A pluggable module is held in its cage by a post on a rocking latch, which a release lever lifts at its front. Taking x back from the cage's stop and height from the belly face, the pivot is at x −1.6, height −0.25, in two forward-opening seats of 0.9 mm radius, in horns 6.6 mm apart. The post is 2.65 wide, 2.6 long and 0.65 high, with its front face at x 2.5; it must hold a 90 N pull, and sink flush when released. The lever's two cams, outside cheeks 12.3 mm apart, have flat tops at height −1.55 from x −8.7 to −6.8 and rise by 1.0 mm. A 6.2 mm wide leaf spring presses on the front, and a fixed rib ending at x 3.05, slotted 2.9 mm wide, can stop forward drift. The nose is 13.7 mm wide. Under the latch's arm it is slotted 2.9 mm wide down to height −2.25, and below that 1.7 mm wide, to a floor that slopes from −2.45 at the seats to −3.35 at x 2.2. Make 100,000 a year.

Solid post, pivots and cam followers in one small piece suit a zinc die casting, plated with copper and nickel.

The pull acts up to 0.9 mm above the pivot and 4.1 mm behind it, so an upright face would be tipped open. Break-even is atan(0.9/4.1) = 12.4°; the face is raked 14°, by a side slide in the die. The arm is 2.65 × 0.65 mm with a 1.3 mm keel below. At 90 N on the crown it reaches about 185 MPa, against some 220 MPa yield, so the keel has to stay.

Skirts reach down to the cams. A 1.0 mm lift at 4.1 mm from the pivot rocks the latch about 14° and sinks the post by about 1.0 mm. The skirts' insides slope by 0.2 mm, to steer them back over the cheeks. Two lugs, 4.4 mm across, sit 0.25 mm behind the rib and keep the knuckles seated. The spring lies in a 6.8 mm pocket.

CAD program (CadQuery, mm):

```python
"""Latch, drawn about its pivot: the origin is at x -1.6, height -0.25, with x to the back and z out of the belly.

NOSE_X, POST_X, PIN_X and PIVOT_X count from the cage's stop; BELLY, PIN_Z and PIVOT_Z count from 9.25 below the belly face.
"""

from math import radians, tan
import cadquery as cq

HEIGHT = 8.55
TOP = 0.7
BELLY = TOP + HEIGHT
POST_X, POST_L, POST_W, POST_H = 2.5, 2.6, 2.65, 0.65
POST = [(POST_X, POST_W / 2, 0.2), (POST_X + 0.7, POST_W / 2, 0.5), (POST_X + POST_L, 0.3, 0.2)]  # half of its plan
PLAY, DRAFT = 0.1, 1
NOSE_X = -9.1
NOSE_W = 13.7
CHEEK_W = 12.3
PIN_X = -6.75
PIN_Z = 6.3
CAM_LOW = 1.4
PIVOT_X = -1.6
PIVOT_Z = 9
KNUCKLE_R = 0.8
PLATE_X, PLATE_FRONT, PLATE_TOP, RIB_TOP = NOSE_X - PIVOT_X, 0.3, 1.2, 0.7
POCKET_X, POCKET_W, POCKET_DEPTH, POCKET_R = -5.3, 6.8, 0.2, 0.3
SKIRT_T, SKIRT_Z, SKIRT_END, SKIRT_SLOPE = (NOSE_W - CHEEK_W - PLAY) / 2, PIN_Z + CAM_LOW - PIVOT_Z, PIN_X + CAM_LOW - PIVOT_X, 0.35
SKIRT_Y, SKIRT_LEAD = NOSE_W / 2 - SKIRT_T, 0.2  # the skirts' insides slope, and steer the latch back over the cheeks
ARM_LOW, ARM_HIGH, KEEL_W, KEEL_LOW = -0.8, -0.15, 1.3, -1.85
LUG_X, LUG_L, LUG_W = 4.9, 0.9, 4.4  # two lugs behind the fixed rib keep the knuckles in their seats
FACE_X, CROWN = POST_X - PIVOT_X, BELLY + POST_H - PIVOT_Z
RAKE = 14  # the post's face leans forward, so that a pull draws the latch shut, even at the crown
UNDERCUT = [(FACE_X - 2, ARM_HIGH), (FACE_X + (CROWN - ARM_HIGH) * tan(radians(RAKE)), ARM_HIGH), (FACE_X, CROWN), (FACE_X, 3), (FACE_X - 2, 3)]


def outline(corners):
    """A face from corners (u, v, radius)."""
    face = cq.Sketch().polygon([corner[:2] for corner in corners + corners[:1]])
    for u, v, radius in corners:
        if radius:
            face = face.reset().vertices(cq.selectors.NearestToPointSelector((u, v, 0))).fillet(radius)
    return face.reset()


def mirrored(half):
    """Corners (u, v, radius) of a whole outline, from those on one side of v = 0."""
    return half + [(u, -v, radius) for u, v, radius in half[::-1]]


top = [(PLATE_X + 0.7, PLATE_FRONT), (-1.7, PLATE_TOP), (-0.4, PLATE_TOP)]
tip = FACE_X + POST_L

# Plate with its front rib, and the knuckles
plate = outline([(PLATE_X, -KNUCKLE_R, 0), (PLATE_X, RIB_TOP, 0.2), (PLATE_X + 0.6, RIB_TOP, 0.2), (*top[0], 0), (*top[1], 1), (*top[2], 0.3), (-0.4, 0, 0), (0, -KNUCKLE_R, 0)])
latch = cq.Workplane("XZ").placeSketch(plate).extrude(NOSE_W / 2, both=True)
latch = latch.union(cq.Workplane("XZ").circle(KNUCKLE_R).extrude(NOSE_W / 2, both=True))

# Pocket for the spring, which runs out between the knuckles
above = (
    cq.Workplane("XZ")
    .polyline([(x, z - POCKET_DEPTH) for x, z in top] + [(1, ARM_HIGH), (1, 2), (PLATE_X, 2)])
    .close()
    .extrude(POCKET_W, both=True)
)
pocket = (
    cq.Workplane("XY", origin=(POCKET_X + 7 / 2, 0, ARM_HIGH))
    .rect(7, POCKET_W)
    .extrude(2)
    .edges("|Z")
    .fillet(POCKET_R)
)
latch = latch.cut(pocket.intersect(above))

# Skirts that ride on the lever's cams
for side in (-1, 1):
    skirt = (
        cq.Workplane("XZ")
        .workplane(offset=side * NOSE_W / 2)
        .polyline([(PLATE_X, -KNUCKLE_R), (PLATE_X + SKIRT_SLOPE, SKIRT_Z), (SKIRT_END - SKIRT_SLOPE, SKIRT_Z), (SKIRT_END, -KNUCKLE_R)])
        .close()
        .extrude(-side * SKIRT_T)
    )
    latch = latch.union(skirt)
latch = latch.cut(
    cq.Workplane("YZ")
    .workplane(offset=PLATE_X)
    .polyline([(-SKIRT_Y - SKIRT_LEAD, SKIRT_Z), (SKIRT_Y + SKIRT_LEAD, SKIRT_Z), (SKIRT_Y, -KNUCKLE_R), (-SKIRT_Y, -KNUCKLE_R)])
    .close()
    .extrude(SKIRT_END - PLATE_X)
)

# Arm with its lugs and keel
arm = (
    cq.Workplane("XY", origin=(0, 0, ARM_HIGH))
    .placeSketch(outline(mirrored([(0, POST_W / 2, 0), (LUG_X + LUG_L, POST_W / 2, 0), (tip + PLAY, 0.6, 0.4)])))
    .extrude(ARM_LOW - ARM_HIGH, taper=2 * DRAFT)
)
lugs = (
    cq.Workplane("XY", origin=(LUG_X + LUG_L / 2, 0, ARM_HIGH))
    .placeSketch(cq.Sketch().rect(LUG_L, LUG_W).vertices().fillet(0.3).reset())
    .extrude(ARM_LOW - ARM_HIGH, taper=10 * DRAFT)
)
keel = (
    cq.Workplane("XZ")
    .placeSketch(outline([(0, ARM_LOW, 0), (0.8, KEEL_LOW, 0.5), (FACE_X + 0.3, KEEL_LOW, 0.5), (tip - 0.5, ARM_LOW, 0)]))
    .extrude(KEEL_W / 2, both=True)
)
latch = latch.union(arm).union(lugs).union(keel)

# Latch post, to SFF-8432, with its lead-in ramp and raked face
post = (
    cq.Workplane("XY", origin=(-PIVOT_X, 0, ARM_HIGH))
    .placeSketch(outline(mirrored(POST)))
    .extrude(CROWN - ARM_HIGH)
)
ramp = (
    cq.Workplane("XZ")
    .polyline([(FACE_X + 0.7, CROWN), (tip, CROWN - POST_H - PLAY), (tip, CROWN)])
    .close()
    .extrude(POST_W, both=True)
)
undercut = cq.Workplane("XZ").polyline(UNDERCUT).close().extrude(POST_W, both=True)
latch = latch.union(post).cut(ramp).cut(undercut)

result = latch
```
